Two shoulder servos lie end to end across a robot's torso, clamped between an upper and a lower plate. You design the lower one, which also carries everything above it on the mast's brackets. One is needed.

Datum: the middle between the shoulders, x to the rear, y across. Each servo is 54 mm square, with its middle at y = ±91. Its underside has M3 threads, 8 mm deep, at 30 mm spacing in x and 80 mm in y. The cases begin at y = ±29.

Two upright brackets, 8 mm thick, stand under the plate at y = ±24 and touch it from x = -12 to 27. Each has M4 threads in its top edge at x = -4, 8 and 20. A chest shield's tab, 36 mm wide, lies under the front edge and ends at x = -12; its M4 nuts are at x = -20, y = ±10.

Both arms held out tip the plate forward with 72 N m.

A flat plate does all of this, so I mill one from 6 mm 6061-T6: 54 mm wide like the servos, and 284 mm long, which takes in the outermost servo screws at y = ±131 with 11 mm to spare.

Eight 3.4 mm holes take the servos. Six 4.5 mm holes lie over the brackets, and their M4 cap screws go in from above. The heads reach y = 27.5, which leaves 1.5 mm to the servo cases. If the plate tips about the brackets' front ends, the 72 N m pulls each rear screw with about 0.8 kN, little for an M4. Two more 4.5 mm holes hold the chest shield.

Under each servo I cut a window of 28 x 60 mm with 8 mm corners. The metal there carries little, since the servo case bridges it, and 13 mm remains along each edge to join the two rows of screws.

The model, in CadQuery:

```python
"""Lower shoulder plate."""

import cadquery as cq

CLEAR = {2.5: 2.9, 3: 3.4, 4: 4.5, 5: 5.5, 6: 6.6, 8: 9}
LARGE_WIDTH, LARGE_ACROSS = 54, 30
LONG_ROW = 80
SERVO_200_LENGTH = 126
HORN_PROUD = 2
P40_SIZE = 40
SHOULDER_Y = 190
TORSO_T, SHOULDER_PLATE_L, ADAPTER_T = 6, 284, 8
PITCH_SERVO_Y = SHOULDER_Y - LARGE_WIDTH / 2 - ADAPTER_T - (SERVO_200_LENGTH + HORN_PROUD) / 2
GUSSET_T = 8
GUSSET_SCREWS = (-4, 8, 20)
CHEST_SCREWS = [(-20, -10), (-20, 10)]


def grid(dx, dy, x=0, y=0):
    """The corners of a rectangle, or its two ends where one side is 0."""
    return sorted({(x + i * dx / 2, y + j * dy / 2) for i in (-1, 1) for j in (-1, 1)})


def shoulder_servo_screws():
    return [p for s in (-1, 1) for p in grid(LARGE_ACROSS, LONG_ROW, 0, s * PITCH_SERVO_Y)]


def gusset_screws():
    return [(x, s * (P40_SIZE + GUSSET_T) / 2) for x in GUSSET_SCREWS for s in (-1, 1)]


def shoulder_plate():
    windows = (
        cq.Workplane("XY")
        .pushPoints(grid(0, 2 * PITCH_SERVO_Y))
        .rect(28, 60)
        .extrude(TORSO_T)
        .edges("|Z")
        .fillet(8)
    )
    return (
        cq.Workplane("XY")
        .rect(LARGE_WIDTH, SHOULDER_PLATE_L)
        .extrude(TORSO_T)
        .edges("|Z")
        .fillet(5)
        .cut(windows)
        .faces(">Z")
        .workplane(origin=(0, 0, TORSO_T))
        .pushPoints(shoulder_servo_screws())
        .hole(CLEAR[3])
    )


plate = (
    shoulder_plate()
    .faces(">Z")
    .workplane(origin=(0, 0, TORSO_T))
    .pushPoints(gusset_screws() + CHEST_SCREWS)
    .hole(CLEAR[4])
)

result = plate
```
